The left side of a robot's tower needs a cover that goes on sideways after the frame is complete. Axes: x right from the centre plane, y rearward from the wheel axle, z up from the floor.

- The skin is 227 mm from the centre plane up to z = 620 and then leans in. The wall ends at z = 253.5 below.
- Seams: door edge at y = −129, slanting forward above z = 850; rear cover at x = −160, fitted later; head along a line from z = 956 in front to 1,034 behind.
- Frame points that can hold it: M4 threads facing rearward at x = −140, y = 169, z = 335, 560 and 795, into which the rear cover's spacers are screwed afterwards; a plate top at (−178, −72, 946); a deck underside at (−197, −104, 256).
- It can also lean on a post, outer face x = −216, y = −121 to −91, and on a 4 mm grommet at (−202, −78, 601).
- People lean on it with 100 N.
- No screw may show.

A cover this tall would drum and gape if only its edges were held, so the supports are moulded in. It is ABS, 3 mm thick, injection moulded and painted.

The shell goes on sideways, and its inner features run sideways too. Three rear tabs have slots open toward the centre; the rear cover's spacers are then screwed in through them and clamp the tabs. Five level ribs stop 0.3 mm from the post and bear on it when someone leans on the side. A 4 mm peg enters the grommet by 6 mm and steadies the middle.

One tab at the top and one at the foot take M4 screws. Their upright holes lie across the tool's opening, so they are drilled in a jig. The top tab reaches the wall where the skin is hollowed at the neck. Trimmed to the plain skin alone, its rear corner would break out through the hollow and stand about 2.4 mm proud of the painted face. So the tab follows the hollow too and ends 2 mm below its face, as it does below the rest of the skin.

At the rear seam a tongue, 1.6 mm thick, reaches 6 mm under the next cover, which then hides the slotted tabs. The door edge is bevelled and has a rim 8 mm deep.

The part in CadQuery (millimetres):

```python
"""Left shell."""

import math
import cadquery as cq

UP = (0, 0, 1)
DOWN = (0, 0, -1)
REAR = (0, 1, 0)
RIGHT = (1, 0, 0)
CLEAR = {3: 3.4, 4: 4.5, 5: 5.5, 6: 6.6}
FAR = 320  # beyond every cover
WALL, SEAM, DRAFT = 3, 0.4, 0.6
TOWER = ((-271, 240, 267, 240, 227, -60, 2.95, 4.0),
         (-271, 440, 266, 440, 227, -60, 2.95, 3.9),
         (-271, 620, 261, 620, 227, -60, 2.95, 3.7),
         (-270, 750, 254, 750, 225, -60, 2.95, 3.6),
         (-270, 820, 249, 822, 224, -60, 2.95, 3.5),
         (-269, 855, 246, 860, 224, -60, 2.95, 3.5),
         (-267, 880, 214, 867, 223, -62, 2.95, 3.2),
         (-265, 898, 180, 873, 222, -68, 2.95, 2.8),
         (-260, 920, 170, 918, 219, -72, 2.95, 2.8),
         (-253, 943, 138, 966, 212, -77, 2.95, 2.7),
         (-247, 956, 106, 1003, 201, -80, 3.0, 2.8),
         (-241, 966, 119, 1024, 201, -85, 3.0, 3.1),
         (-232, 977, 98, 1058, 196, -88, 3.1, 3.2),
         (-222, 986, 52, 1080, 186, -97, 3.4, 3.5),
         (-207, 997, -4, 1081.5, 170, -106, 3.8, 3.8))
SHELL_Z, SHELL_SEAM_X = 254, 160
RIB_T, LAP, LAP_GAP = 1.6, 6, 0.3
SIDE_RIB_Z = (340, 443, 545, 690, 801)
JAMB_RIM = 8
LEAF_EDGE_Y, LEAF_KNEE_Z, LEAF_TOP_Y = -129, 850, -172  # the upper leaves' rear edges slant forward above the knee
BROW_Z = 956
HEAD_SEAM = ((-FAR, BROW_Z), (-166, BROW_Z), (-60, 1002), (125, 1034), (FAR, 1034))
NECK_SCOOP = (((196, 0, 960), (1, 0.12, 0.23)), ((202, -55, 976), (0.7, 0.17, -0.7)), ((210, -55, 944), (0.7, 0.3, 0.64)))
POST = (30, 14)
DECK_Z = 256
SHEET_T = 2
TIER = 358
FRONT_POST = (209, -106)
REAR_POST = (140, 160)
BACK_Y = REAR_POST[1] + POST[1] / 2
TAB_T = 2
SHELL_TAB_Z = (335, 560, 795)
MID_SCREW_Z = 601
PEG_Y = -78
PEG_D = 4
PEG_REACH = 6
DRIVE_Z = 586
DRIVE_TOP = DRIVE_Z + SHEET_T


def seat(x, y, z, way=UP):
    """A place whose z axis points the given way: a screw's head lies on that side."""
    return cq.Plane((x, y, z), (1, 0, 0), way)


def polar(radius, angle):
    return radius * math.cos(math.radians(angle)), radius * math.sin(math.radians(angle))


def lean(length, angle=DRAFT):
    return length * math.tan(math.radians(angle))


def block(x=(-FAR, FAR), y=(-FAR, FAR), z=(0, 1200)):
    return cq.Workplane("XY", origin=(x[0], y[0], z[0])).box(x[1] - x[0], y[1] - y[0], z[1] - z[0], centered=False)


def ring(row, count=48):
    front, front_z, rear, rear_z, half, widest, full_front, full_rear = row
    points = []
    for k in range(count):
        c, s = polar(1, 360 * k / count)
        n, depth = (full_rear, rear - widest) if c > 0 else (full_front, widest - front)
        r = (abs(s) ** n + abs(c) ** n) ** (-1 / n)
        y = widest + depth * r * c
        points.append(cq.Vector(-half * r * s, y, front_z + (rear_z - front_z) * (y - front) / (rear - front)))
    return points


def loop(points):
    return cq.Wire.assembleEdges([cq.Edge.makeSpline(points, periodic=True, parameters=list(range(len(points) + 1)))])


def eased(rows, steps=3):
    """Sections on a smooth curve that the rows steer."""
    rows = [[2 * a - b for a, b in zip(*rows[:2])], *rows, [2 * b - a for a, b in zip(*rows[-2:])]]
    spans = [(k, j / steps) for k in range(len(rows) - 2) for j in range(steps)]
    spots = [(0, 0.5), *[s for s in spans if 0.5 < sum(s) < len(rows) - 2.5], (len(rows) - 3, 0.5)]
    return [[((1 - t) ** 2 * (a + b) + t * t * (b + c)) / 2 + 2 * t * (1 - t) * b for a, b, c in zip(*rows[k:k + 3])] for k, t in spots]


def skin(rows, inset=0):
    """The solid inside a lofted skin, or that much further in."""
    grid, wires = [ring(r) for r in eased(rows)], []
    for i, points in enumerate(grid):
        square = cq.Vector(1, 0, 0).cross(points[0] - points[len(points) // 2])
        rises = [b - a for a, b in zip(grid[i - 1], grid[i + 1])] if 0 < i < len(grid) - 1 else [square] * len(points)
        runs = [points[(j + 1) % len(points)] - points[j - 1] for j in range(len(points))]
        moved = [p - run.cross(rise).normalized() * inset for p, run, rise in zip(points, runs, rises)]
        wires.append(loop(moved[9:] + moved[:9]))
    return cq.Workplane(obj=cq.Solid.makeLoft(wires))


def rib(z, edge, depth=30):
    """A level, drafted rib that thickens from its free edge toward a cover's wall."""
    root = RIB_T / 2 + lean(depth)
    section = [(edge, z - RIB_T / 2), (edge + depth, z - root), (edge + depth, z + root), (edge, z + RIB_T / 2)]
    return cq.Workplane("XZ", origin=(0, FAR, 0)).polyline(section).close().extrude(2 * FAR)


SHELL_TOP_SCREW = seat(178, -72, DRIVE_TOP + TIER + TAB_T)
SHELL_FOOT_SCREW = seat(197, -104, DECK_Z - TAB_T, DOWN)
SHELL_SPACERS = [seat(REAR_POST[0], BACK_Y + SHEET_T + TAB_T, z, REAR) for z in SHELL_TAB_Z]


def below_head(gap):
    side = [(-FAR, 0), *[(y, z - gap) for y, z in HEAD_SEAM], (FAR, 0)]
    return cq.Workplane("YZ", origin=(-FAR, 0, 0)).polyline(side).close().extrude(2 * FAR)


def door_edge(z):
    return LEAF_EDGE_Y + (LEAF_TOP_Y - LEAF_EDGE_Y) * max(z - LEAF_KNEE_Z, 0) / (BROW_Z - LEAF_KNEE_Z)


def hollow(faces, bounds, inset):
    """A dent between sloping faces, with blended valleys."""
    part = bounds
    for face in faces:
        part = part.intersect(cq.Workplane(face).workplane(offset=-inset).rect(4 * FAR, 4 * FAR).extrude(2 * FAR))
    return (
        part.edges()
        .filter(lambda e: sum(abs(f.toLocalCoords(e.Center()).z + inset) < 0.01 for f in faces) == 2)
        .fillet(8 + inset)
    )


def jamb_room(shift):
    """All that lies behind the bevelled edge which the leaves close against."""
    sections = []
    for z, x, slant in ((230, 220.5, 1.4), (LEAF_KNEE_Z, 216, 1.4), (905, 207.5, 1.0), (935, 196, 0.8), (975, 173, 0.6), (1060, 150, 0.6)):
        y = door_edge(z) + 2 + shift
        corners = [(100, y), (x, y), (x + 40, y + 40 * slant), (FAR, FAR), (100, FAR)]
        sections.append(cq.Wire.makePolygon([cq.Vector(*c, z) for c in corners], close=True))
    return cq.Workplane(obj=cq.Solid.makeLoft(sections, True))


def shell_tab(place, reach, slotted):
    """A tab from a screw outward to the side shell's wall."""
    flat, width, grow = 16, 24, lean(reach - 16, 0.5)
    slot = [(-8, 2.6), (2.3, 2.2), (2.3, -2.2), (-8, -2.6)] if slotted else []
    plan = (
        cq.Workplane("XY", origin=(0, 0, -10))
        .polyline([(-8, -width / 2 + 2), (reach, -width / 2 - 2), (reach, width / 2 + 2), (-8, width / 2 - 2), *slot])
        .close()
        .extrude(20)
    )
    if slotted:
        plan = plan.edges(cq.selectors.BoxSelector((2, -3, -1), (3, 3, 1))).fillet(2)
    tab = (
        cq.Workplane("XZ", origin=(0, width, 0))
        .polyline([(-8, -TAB_T), (flat, -TAB_T), (reach, -TAB_T - grow), (reach, lean(reach)), (-8, lean(-8))])
        .close()
        .extrude(2 * width)
        .intersect(plan)
    )
    return cq.Workplane(obj=tab.val().moved(cq.Location(place)))


def seam_lap(count=100):
    """The side shell's tongue, on which the rear shell's edge lies."""
    corners = [(40, SHELL_Z + 10), (FAR, SHELL_Z + 10), (FAR, 1005), (40, 1005)]
    seam = cq.Face.makeFromWires(cq.Wire.makePolygon([cq.Vector(SHELL_SEAM_X, y, z) for y, z in corners], close=True))
    line = cq.Workplane(obj=seam.intersect(skin(TOWER, WALL).val()).clean()).edges(">Y").val()
    axis = cq.Vector(math.copysign(1, line.tangentAt(0.5).z), 0, 0)
    spots = [(line.positionAt(k / count), axis.cross(line.tangentAt(k / count))) for k in range(count + 1)]

    def section(x):
        a, b = [[p + inward * depth + cq.Vector(x, 0, 0) for p, inward in spots]
                for depth in (LAP_GAP - lean(x, 1), LAP_GAP + RIB_T + lean(x, 1))]
        sides = [cq.Edge.makeSpline(points, parameters=list(range(count + 1))) for points in (a, b)]
        return cq.Wire.assembleEdges([sides[0], cq.Edge.makeLine(a[-1], b[-1]), sides[1], cq.Edge.makeLine(b[0], a[0])])
    return cq.Workplane(obj=cq.Solid.makeLoft([section(-LAP), section(2 * LAP)], True))


def side_form(inset):
    scoop = hollow([cq.Plane(at, normal=way) for at, way in NECK_SCOOP], block((150, 235), (-140, 150), (830, 1040)), inset)
    return skin(TOWER, inset).intersect(block(x=(SHELL_SEAM_X - 25, FAR), z=(SHELL_Z - 10, 1050))).cut(scoop)


def jamb_relief(inset):
    return skin(TOWER, inset).intersect(block(x=(90, FAR), y=(-FAR, LEAF_EDGE_Y + 30), z=(SHELL_Z - 12, 1000)))


def side_moulding():
    part = (
        jamb_room(0)
        .intersect(below_head(SEAM / 2))
        .intersect(block(x=(SHELL_SEAM_X + SEAM / 2, FAR + 1), z=(SHELL_Z - 0.5, 1200)))
        .intersect(side_form(0))
        .cut(jamb_relief(JAMB_RIM))
        .cut(side_form(WALL).intersect(jamb_room(4)))
    )
    tabs = [*[shell_tab(p, 80, True) for p in SHELL_SPACERS], shell_tab(SHELL_FOOT_SCREW, 36, False)]
    ribs = [rib(z, FRONT_POST[0] + POST[1] / 2 + LAP_GAP).intersect(jamb_room(2)) for z in SIDE_RIB_Z]  # they bear on the front post
    peg_foot = cq.Vector(FRONT_POST[0] - POST[1] / 2 - PEG_REACH, PEG_Y, MID_SCREW_Z)
    peg = cq.Workplane(obj=cq.Solid.makeCone(PEG_D / 2, PEG_D / 2 + lean(40), 40, peg_foot, cq.Vector(*RIGHT)))
    limit = skin(TOWER, WALL - 1)
    for feature in (*tabs, *ribs, peg, seam_lap()):
        part = part.union(feature.intersect(limit))
    return part.union(shell_tab(SHELL_TOP_SCREW, 36, False).intersect(side_form(WALL - 1)))  # the top tab ends below the hollow at the neck too


def make_right_shell():
    part = side_moulding()
    for place in (SHELL_TOP_SCREW, SHELL_FOOT_SCREW):
        part = part.cut(cq.Workplane(place).cylinder(8, CLEAR[4] / 2))
    return part


result = make_right_shell().mirror("YZ")
```
